Under the lever of a welding electrode holder, a steel compression spring stands on a brass body that carries the welding current and runs hot. The cup must keep the two apart electrically and hold the spring's foot in place: the spring is 12 mm outside, of 2.4 mm wire, presses with 230 to 390 N, and its far end moves 5.4 mm sideways at each stroke. The body offers a flat seat with a central hole 6 mm wide and 1.5 mm deep, inside a wall 5 mm high that leaves 16.4 mm at its foot, with a 1 mm fillet there; 100,000 cups a year.

The cup sits under constant load on warm metal, where a thermoplastic could creep. Phenolic doesn't soften there and insulates, and a cup this simple can be compression moulded, parting at its rim.

The floor is 1.5 mm thick. The spring's ring of contact is about 72 mm², so 390 N makes only 5.4 MPa. The bore is 12.5 mm, 0.25 mm clear of the spring all round, and the rim stands 4.5 mm high, enough to hold the first coil while the far end swings. The sides open outward to leave the mould, by 3° outside and 4.5° in the bore.

Below, a 5.8 mm spigot, 1 mm long, centres the cup in the seat's hole without touching its bottom. The outer lower edge is rounded by 1 mm to clear the fillet.

CAD program (OpenSCAD, mm):

```openscad
// Spring cup.

$fn = 96;

MOULD_DRAFT = 1.5;
CUP_BORE = 12.5;
CUP_WALL = 1.5;
CUP_H = 4.5;
SPIGOT_D = 5.8;
SPIGOT_L = 1;

inner = CUP_BORE / 2;
outer = CUP_BORE / 2 + CUP_WALL;
lean = CUP_H * tan(2 * MOULD_DRAFT);

function unit(v) = v / norm(v);

// arc of radius r that rounds corner p on the way from a to b
function fillet(a, p, b, r) =
    let (
        u = unit(a - p),
        v = unit(b - p),
        half = acos(u * v) / 2,
        centre = p + unit(u + v) * r / sin(half),
        start = p + u * r / tan(half) - centre,
        from = atan2(start[1], start[0]),
        sweep = sign(cross(v, u)) * (180 - 2 * half),
        steps = ceil($fn * abs(sweep) / 360)
    )
    [for (i = [0 : steps])
        let (t = from + sweep * i / steps)
        centre + r * [cos(t), sin(t)]];

module cup() {
    rotate_extrude()
        polygon(concat(
            [[0, -SPIGOT_L]],
            // spigot tip
            fillet([0, -SPIGOT_L], [SPIGOT_D / 2, -SPIGOT_L], [SPIGOT_D / 2, 0], 0.3),
            [[SPIGOT_D / 2, 0]],
            // outer bottom edge
            fillet([SPIGOT_D / 2, 0], [outer, 0], [outer + lean, CUP_H], 1),
            [[outer + lean, CUP_H], [inner + lean, CUP_H]],
            // corner of the cup floor
            fillet([inner + lean, CUP_H], [inner, CUP_WALL], [0, CUP_WALL], 0.3),
            [[0, CUP_WALL]]
        ));
}

cup();
```
